When a plane's depth wheel moves along its thread, this rocker passes the motion on to the chipbreaker, at about half the travel. From its 3 mm pivot pin, which crosses a 6.4 mm wide slot, the wheel's level axis lies 18.6 mm below; the wheel's groove, 7 mm wide with a 9.5 mm core between 12.5 mm collars, is centred 2.6 mm forward and moves 2 mm forwards and 7 mm back, while the chipbreaker, a 2 mm sheet on a bed rising rearwards at 45 degrees, has its middle 9.5 mm from the pin, square to the bed, with a window 4 mm long and 12 mm wide. A hard turn against the stop puts 600 N on the groove and 1,200 N on the window; 3,000 a year are needed, for dry workshops.

Two arms in different directions, one of them forked, make a shape that would need milling from several sides, so it is investment cast in 42CrMo4, and only the pivot hole is drilled, at 3.05 mm.

Both working ends are round, because they tilt as they push: 6.85 mm across in the 7 mm groove, and 3.85 mm in the 4 mm window. Each has 0.15 mm of play. The fork is 9.8 mm wide inside, to straddle the 9.5 mm core, and 15.5 mm outside. The rest is 6 mm wide, to swing in the slot.

The weak place is the neck above the fork, about 3.5 mm thick and 6 mm wide. There 600 N at 9.6 mm gives 5,760 / 12.2 = 470 MPa. That rules out mild steel, and annealed 42CrMo4 too, which yields at about 420 MPa. So the castings must be quenched and tempered, to a yield strength of at least 700 MPa. The stress also asks for a test against the stop.

The model, in CadQuery:

```python
"""Yoke."""

from math import cos, radians, sin
import cadquery as cq

BED_ANGLE, EDGE, IRON_T = 45, cq.Vector(66.1, 0, 0.9), 2  # the iron is drawn in
UP, NORMAL = cq.Vector(-cos(radians(BED_ANGLE)), 0, sin(radians(BED_ANGLE))), cq.Vector(sin(radians(BED_ANGLE)), 0, cos(radians(BED_ANGLE)))
BED = cq.Plane(EDGE - NORMAL * IRON_T, UP, NORMAL)
YOKE_HOLE = 3.05
STUD_Z = 38.5
WHEEL_X = -15
GROOVE = (12, 19)
YOKE_AT, YOKE_BELOW, YOKE_HUB_R, YOKE_W, TIP_D, TIP_ARM = 88, 6.5, 4, 6, 3.85, 9.5
FORK_D = 6.85
FORK_W = 15.5
FORK_GAP = 9.8
FORK_T = 3.4
YOKE_PIVOT = BED.toWorldCoords((YOKE_AT, 0, -YOKE_BELOW))
FORK = cq.Vector(WHEEL_X + sum(GROOVE) / 2, 0, STUD_Z) - YOKE_PIVOT


def both_sides(half):
    """The corners of one side, followed by their mirror image in the x axis."""
    return half + [(x, -y) for x, y in reversed(half)]


TIP = NORMAL * TIP_ARM
KNEE = FORK + cq.Vector(-1.2, 0, 9)


def along(direction, origin=(0, 0, 0)):
    """A workplane across the pivot, with its x axis along the direction."""
    return cq.Workplane(cq.Plane(origin, direction, (0, -1, 0)))


def yoke_casting():
    tip_arm = (
        along(TIP)
        .polyline(both_sides([(0, YOKE_HUB_R - 0.3), (TIP_ARM - 1.5, 1.4), (TIP_ARM, 1.4)]))
        .close()
        .extrude(FORK_W / 2, both=True)
    )
    fork_arm = (
        along(KNEE)
        .polyline(both_sides([(0, YOKE_HUB_R - 0.8), (KNEE.Length, FORK_T / 2 - 0.1)]))
        .close()
        .extrude(FORK_W / 2, both=True)
    )
    shank = (
        along(FORK - KNEE, (KNEE + FORK) * 0.5)
        .slot2D((FORK - KNEE).Length + FORK_T, FORK_T)
        .extrude(FORK_W / 2, both=True)
    )
    yoke = (
        cq.Workplane("XZ")
        .circle(YOKE_HUB_R)
        .extrude(FORK_W / 2, both=True)
        .union(tip_arm)
        .union(fork_arm)
        .union(shank)
    )
    for p, d in ((TIP, TIP_D), (FORK, FORK_D)):
        yoke = yoke.union(cq.Workplane("XZ").center(p.x, p.z).circle(d / 2).extrude(FORK_W / 2, both=True))

    # the fork's arch clears the wheel's collars
    arch = cq.Workplane("YZ", origin=(0, 0, FORK.z - 3.5))
    front = (
        arch.slot2D(12 + FORK_W, FORK_W, 90)
        .extrude(20, both=True)
        .union(arch.rect(YOKE_W, 80).extrude(20, both=True))
        .cut(arch.slot2D(12 + FORK_GAP, FORK_GAP, 90).extrude(20, both=True))
    )
    return yoke.intersect(front)


result = yoke_casting().cut(
    cq.Workplane("XZ").circle(YOKE_HOLE / 2).extrude(FORK_W / 2, both=True)
)
```
